- A corner upright in the welded base of a 950 kg floor machine.
- Heights are from the underside of the base frame. The table's underside lies at 708 mm.
- Two horizontal rails, 60 mm square, meet the upright at right angles at each of two levels. Their middles lie at 30 and 678 mm, and their outer faces must be flush with the upright's.
- A side skin is held by one M4 screw on the middle of the outward side face, at 40 mm.
- Load: 4.7 kN downward, when an uneven floor leaves the machine on two diagonal corners.
- A levelling foot bears this load. It stands 73 and 53 mm inward of the upright's middle, along the two rails, on a plate welded under both.
- Indoor workshop; the frame is coated after joining.
- Quantity: 240 a year.

This is a short column whose main task is to give the rails square faces to weld to. I use S235 square tube, 60 x 60 x 4 mm, sawn to 708 mm. The 60 mm side matches the rails, so all outer faces come flush without packing.

Less its rounded corners, the section has 869 mm² of steel. At 4.7 kN that is 5.4 MPa. The foot's offset adds bending: if the upright took all of it, 4.7 kN x (73 + 53) mm over a section modulus of 14,900 mm³ would be 40 MPa. Together that is 45 MPa against a yield of 235 MPa, so strength does not set the wall. The wall has to hold the M4 skin screw: 4 mm gives nearly six turns of thread, and no insert is needed.

The only drilled feature is that threaded hole, 40 mm up on one face. Both ends are plain square cuts. The same piece serves all four corners when turned to face outward.

The part in CadQuery (millimetres):

```python
"""Base leg."""

import cadquery as cq

SKIRT = 130
TABLE_TOP = 850
TABLE = 12
TUBE, TUBE_WALL = 60, 4  # base frame
TABLE_UNDER = TABLE_TOP - TABLE
LOW_SCREWS = 170


def tube(x, y, length, wall):
    """Square or oblong steel tube, upright from the origin."""
    outside = cq.Workplane("XY").rect(x, y).extrude(length).edges("|Z").fillet(1.5 * wall)
    inside = cq.Workplane("XY").rect(x - 2 * wall, y - 2 * wall).extrude(length).edges("|Z").fillet(0.5 * wall)
    return outside.cut(inside)


leg = tube(TUBE, TUBE, TABLE_UNDER - SKIRT, TUBE_WALL)
screw_hole = cq.Workplane("YZ", origin=(TUBE / 2, 0, LOW_SCREWS - SKIRT)).circle(4 / 2).extrude(-TUBE_WALL)

result = leg.cut(screw_hole)
```
